Under each of a drone's six motors is a plastic pod with an opening in its underside. This part closes the opening and carries the motor's speed controller, a potted block of 35 × 76 × 18 mm and 100 g that carries up to 47 A and sheds heat through its base. With the rotor axis as origin and x outward along the arm, four spacers end level at (±22, ±28.5) with M3 threads; the block sits between them, its long side along y. The opening reaches 50.5 mm inward, 47.5 mm outward and 46 mm to each side, and the pod shifts along x as it swells. Air has to get through, and spray and rotor vibration are constant. The yearly need is 900.

This is a lid that must also conduct heat, so it is a flat disc of 1 mm 6061, laser-cut and anodised against the spray. The controller is bonded to its upper face; the lower face lies in the open air.

At 91 mm across it clears the opening by 0.5 mm at the sides, 5 mm inward and 2 mm outward, so the pod can move without pushing on it. Four 3.4 mm holes take the M3 screws. Six slots of 30 × 3 mm, three on each side at x = ±24, 30 and 36, let air through. They start 5 mm outside the controller's edge, so its whole base stays on metal.

CAD program (CadQuery, mm):

```python
"""Pod floor."""

import cadquery as cq

POD_FLOOR_HOLE = 92
PILLAR_AT = (22, 28.5)
POD_FLOOR_T = 1
PILLARS = [(s * PILLAR_AT[0], t * PILLAR_AT[1]) for s in (1, -1) for t in (1, -1)]

result = (
    cq.Workplane("XY")
    .circle(POD_FLOOR_HOLE / 2 - 0.5)
    .pushPoints(PILLARS)
    .circle(3.4 / 2)
    .pushPoints([(x + dx, 0) for x in (-30, 30) for dx in (-6, 0, 6)])
    .slot2D(30, 3, 90)       # cooling slots
    .extrude(POD_FLOOR_T)
)
```
